- Holds one end of a gear shaft and lets the fitter set its distance from the next gear, by up to 0.2 mm either way.
- Datum: axis of the seat bore, which stands 0.2 mm from the shaft's nominal axis, nearly square to the line between the gears.
- Roller bearing inside: 62 mm outer ring, 16 wide.
- One sleeve sits in an iron housing with a bore of 70.03 mm, the other in an aluminium cover with a bore of 70.00 mm. Both parts warm up in service.
- Bearing load: 16.4 kN at peak.
- Both ends of the shaft must be set alike.
- Runs in gear oil. 3,000 a year.

An eccentric ring sets the gears without shims: its bore lies 0.2 mm off the outside. At the nominal setting that offset is nearly square to the line between the gears, so turning the ring moves the shaft along the line. Ten degrees give 0.2 × sin 10° = 0.035 mm.

The outside is 70.06 mm. That presses by 0.03 mm in the iron and by 0.06 mm in the aluminium, which loosens more as it warms, so one sleeve serves both. The bore is 61.99 mm for a light press on the bearing, and the wall runs from 3.8 to 4.2 mm.

A 1.5 mm drilled mark shows the thickest side, so the fitter can turn both sleeves alike. The ring is turned from hollow 42CrMo4 bar, 16 mm wide like the bearing. Its outside is ground true and its bore ground off centre.

CAD program (CadQuery, mm):

```python
"""Third shaft sleeve."""

import cadquery as cq

PRESS = 0.03
RING_FIT = 0.012  # of a bearing's rings: k5 on the shaft and N7 in the housing
LEAD_IN = 0.8

outer, width = 62, 16  # cylindrical roller bearing NJ 206 C4 30x62x16
seat = outer - RING_FIT
SLEEVE_WALL, SLEEVE_THROW = 4, 0.2

# Its bore is turned true to the outside, and then ground off centre.
sleeve_blank = (
    cq.Workplane("XY")
    .circle(outer / 2 + SLEEVE_WALL + PRESS)
    .circle(outer / 2 - SLEEVE_THROW - 0.05)
    .extrude(width)
    .edges("%CIRCLE")
    .chamfer(LEAD_IN)
)
bore = cq.Workplane("XY").center(0, -SLEEVE_THROW).circle(seat / 2).extrude(width)

sleeve_mark = cq.Workplane("XY").center(0, (outer + SLEEVE_WALL) / 2).circle(1.5 / 2).extrude(1.5)

result = sleeve_blank.cut(bore).cut(sleeve_mark)
```
